Design the rear end plate of a robot joint's motor.
- Datum: the end face of the stator's sleeve, z = 0, z away from the motor.
- Sleeve: 85 H7 bore, 90.5 mm outside; radial holes for M3 screws at z = -8, at 30, 150 and 270°. The housing's 90.7 mm bore goes on round it to z = 2.
- Shaft bearing: 25 x 37 x 7, from z = -16.5, with a 1.5 mm wave spring behind it that loads it toward the motor.
- Brake: 72 mm across, back face at z = -11, with a 42 mm centring bore and three M3 threads on a 62 mm circle, first at 90°. 2.5 N m.
- Encoder reader: foot at z = -5, between radii 27.6 and 37.4 mm, two M2.5 screws on a 62 mm circle at 240 and 300°.
- Encoder ring: its 32 mm hub turns in the middle, down to z = -6.
- Leads pass at 180°, 16 mm wide, from radius 34 mm outward.
- A circuit board lies at z = 7.
- Dry, indoors; 1,500 a year.

Bearing, brake and reader must share the sleeve's axis, so one turned plate of 6061 carries all three. Its 85 js6 pilot is 11 mm long, and a 90.4 mm rim, 2 mm thick, stops it on the sleeve's end.

The plate is dished. A floor 6 mm thick lies at z = -5 inside a 76 mm wall, so that the reader sits down beside its rings and under the board. On the other side a boss of 41.96 mm centres the brake and holds the bearing in a 37 H7 bore. A lip bored 33 mm backs the wave spring and leaves 0.5 mm round the turning hub.

The brake hangs on three screws through the floor. 2.5 N m at 31 mm radius is 27 N on each. Radial M3 threads, 4.5 mm deep, take the sleeve's screws. A 16 mm notch through wall and rim passes the leads.

The model, in OpenSCAD:

```openscad
// Large rear flange. The sleeve's end face, z = 0 in the brief, is at z = 130 here; z points the same way.

$fn = 180;

notch = 16;  // housing
sleeve_d = 90.5;  // gear sleeve
seat_z = 130;  // stator sleeve
stator_d = 85;  // motor
brake_d = 72;  // brake
brake_pcd = 62;
rear_z = 113.5;  // rear bearing
rear_d = 37;
rear_w = 7;
spring = 1.5;
rear_boss = 42;
dish_z = 119;  // rear flange
dish_floor = 125;
dish_d = 76;
dish_top = 132;

FIT = 0.04;
EASY = 0.1;
CASE_M = 3;
SLEEVE_THREAD = 4.5;
REAR_SCREWS_AT = [30, 150, 270];
LEAD_IN = 0.5;
SMALL_M = 2.5;
BRAKE_AT = 90;
READER_AT = 270;
CLEAR = 3.4;  // M3
PITCH = 0.5;
CORE = 2.5;
INSIDE_R = 3.2;
eps = 0.01;

spring_top = rear_z + rear_w + spring;
lip = sleeve_d - EASY;

function polar(radius, angle) = radius * [cos(angle), sin(angle)];

// Spots on a bolt circle.
function pattern(pcd, count, start) =
    [for (k = [0 : count - 1]) polar(pcd / 2, start + 360 * k / count)];

function toward(p, q, distance) = p + distance * (q - p) / norm(q - p);

// The sketch of a turned piece, from corners [diameter, z] or [diameter, z, chamfer].
module half_section(corners) {
    points = [for (c = corners) [c[0] / 2, c[1]]];
    n = len(points);
    polygon([
        for (k = [0 : n - 1])
            each (len(corners[k]) > 2
                ? [toward(points[k], points[(k + n - 1) % n], corners[k][2]),
                   toward(points[k], points[(k + 1) % n], corners[k][2])]
                : [points[k]])
    ]);
}

// Through holes from z0 up to z1.
module holes(d, z0, z1, spots) {
    for (spot = spots)
        translate([spot[0], spot[1], z0 - eps])
            cylinder(d = d, h = z1 - z0 + 2 * eps);
}

function drill_depth(thread) = thread + round(3 * PITCH * 2 + 0.5) / 2;

// Tapped from the origin up.
module blind_thread(m, thread) {
    translate([0, 0, -eps]) {
        cylinder(d = m, h = thread + eps);
        cylinder(d = CORE, h = drill_depth(thread) + eps);
    }
}

// For the leads of motor and brake.
module lead_notch_outline() {
    translate([2 - brake_d / 2 - (notch + 2), -notch / 2])
        offset(r = INSIDE_R) offset(delta = -INSIDE_R)
            square([notch + 2, notch]);
}

reader_spots = [for (side = [1, -1]) polar(brake_pcd / 2, READER_AT + side * 30)];

difference() {
    rotate_extrude()
        half_section([
            [rear_d, rear_z, LEAD_IN],
            [rear_boss - FIT, rear_z, LEAD_IN],
            [rear_boss - FIT, dish_z],
            [stator_d, dish_z, LEAD_IN],
            [stator_d, seat_z],
            [lip, seat_z],
            [lip, dish_top, LEAD_IN],
            [dish_d, dish_top, 0.3],
            [dish_d, dish_floor],
            [rear_d - 4, dish_floor],
            [rear_d - 4, spring_top],
            [rear_d, spring_top]
        ]);

    holes(CLEAR, dish_z, dish_floor, pattern(brake_pcd, 3, BRAKE_AT));
    holes(SMALL_M, dish_z, dish_floor, reader_spots);

    translate([0, 0, dish_z - eps])
        linear_extrude(height = dish_top - dish_z + 2 * eps)
            lead_notch_outline();

    for (angle = REAR_SCREWS_AT)
        rotate([0, 0, angle])
            translate([stator_d / 2, 0, (dish_z + dish_floor) / 2])
                rotate([0, -90, 0])
                    blind_thread(CASE_M, SLEEVE_THREAD);
}
```
